A sliding table on a granite base needs something that its end-of-travel sensor can see.
- The sensor is inductive, 10 mm wide, with a rated range of 3 mm on mild steel. Its face passes 2 mm above a flat granite floor and must never touch anything.
- Measure along the travel from the point where the sensor must switch. It has to stay switched from 0 to 22 mm, through the stroke of the shock absorbers.
- The floor ends at 35 mm, where a recess begins.
- The stone has no threads here.
- Clean room; the floor is wiped with ethanol.
- Two per machine, 24 a year.

The sensor's range holds for mild steel, and other metals shorten it, so the flag is DC01 sheet, nickel plated against rust. It is 1 mm thick, which leaves 1 mm of air under the sensor: well inside the 3 mm range, and clear of contact.

It is 30 mm long. Starting at the switching point, it covers the 22 mm with 8 to spare and stops 5 mm short of the recess. At 14 mm wide it reaches 2 mm past the sensor on each side, so a small error in bonding doesn't matter.

With no threads in the stone it is glued down and needs no holes. A laser cuts it in one pass, with 2 mm corner radii so that a cloth doesn't catch.

CAD program (CadQuery, mm):

```python
"""Limit flag. y runs along the travel; the origin is the middle of the underside, 15 mm past the switching point."""

import cadquery as cq

FLAG = (14, 30, 1)

result = (
    cq.Workplane("XY")
    .box(*FLAG, centered=(True, True, False))
    .edges("|Z")
    .fillet(2)
)
```
